Brings the light of a green "ready" lamp from a circuit board to the outside of an instrument.
- Datum: middle of a window in a bezel, on the bezel's back face; x to the instrument's back, y up, z outward.
- Window: 3.2 x 6.0 mm through a bezel 1.1 mm thick.
- Behind the bezel the wall's opening is 6 mm wide.
- The board's edge lies at z = -1.64. Its face is at x = 1.7, with the lamp on that face, shining outward.
- The part is put in from behind and must not fall out through the window.
- 1,500 a year.

The lamp sits inboard of the board's edge, so the pipe has to reach past that edge without touching the board. Its tail is 3.0 mm wide and so passes the board's face with 0.2 mm to spare. It ends at z = -2.4.

A flange, 4.8 x 6.7 mm, is larger than the window and gives a face to bond. It fits the 6 mm opening, and at 1 mm thick it stops 0.64 mm short of the board's edge.

In front, a 3.0 x 5.8 mm body fills the window with 0.1 mm all round and ends 0.1 mm below the bezel's face, where it is less easily scratched.

I mould it in green PC with polished ends. Parting line and gate are on the flange, so neither lit face carries a mark.

The model, in FreeCAD:

```python
"""Light pipe."""

import math

import FreeCAD as App
import Part
from FreeCAD import Vector

BEZEL_T = 1.1
LAMP_W, LAMP_H, PIPE_FLANGE, PIPE_T, PIPE_TAIL = 3, 5.8, 0.9, 1, 1.4


def rounded_rectangle(w, h, r, z):
    """Wire of a rectangle with rounded corners, centred on the z axis."""
    x, y = w / 2 - r, h / 2 - r
    centres = [(x, y), (-x, y), (-x, -y), (x, -y)]
    arcs = [
        Part.makeCircle(r, Vector(cx, cy, z), Vector(0, 0, 1), 90 * i, 90 * (i + 1))
        for i, (cx, cy) in enumerate(centres)
    ]
    edges = []
    for i, arc in enumerate(arcs):
        following = arcs[(i + 1) % 4]
        edges.append(arc)
        edges.append(Part.makeLine(arc.Vertexes[-1].Point, following.Vertexes[0].Point))
    return Part.Wire(edges)


lamp = Part.Face(rounded_rectangle(LAMP_W, LAMP_H, 0.3, 0)).extrude(Vector(0, 0, BEZEL_T - 0.1))

# flange and tail
flange = Part.Face(
    rounded_rectangle(LAMP_W + 2 * PIPE_FLANGE, LAMP_H + PIPE_FLANGE, 0.8, -PIPE_T)
).extrude(Vector(0, 0, PIPE_T))

inset = PIPE_TAIL * math.tan(math.radians(2))
tail = Part.makeLoft(
    [
        rounded_rectangle(LAMP_W - 2 * inset, LAMP_H - 2 * inset, 0.3 - inset, -PIPE_T - PIPE_TAIL),
        rounded_rectangle(LAMP_W, LAMP_H, 0.3, -PIPE_T),
    ],
    True,
    True,
)

pipe = flange.multiFuse([lamp, tail]).removeSplitter()

result = pipe
Part.show(result)
```
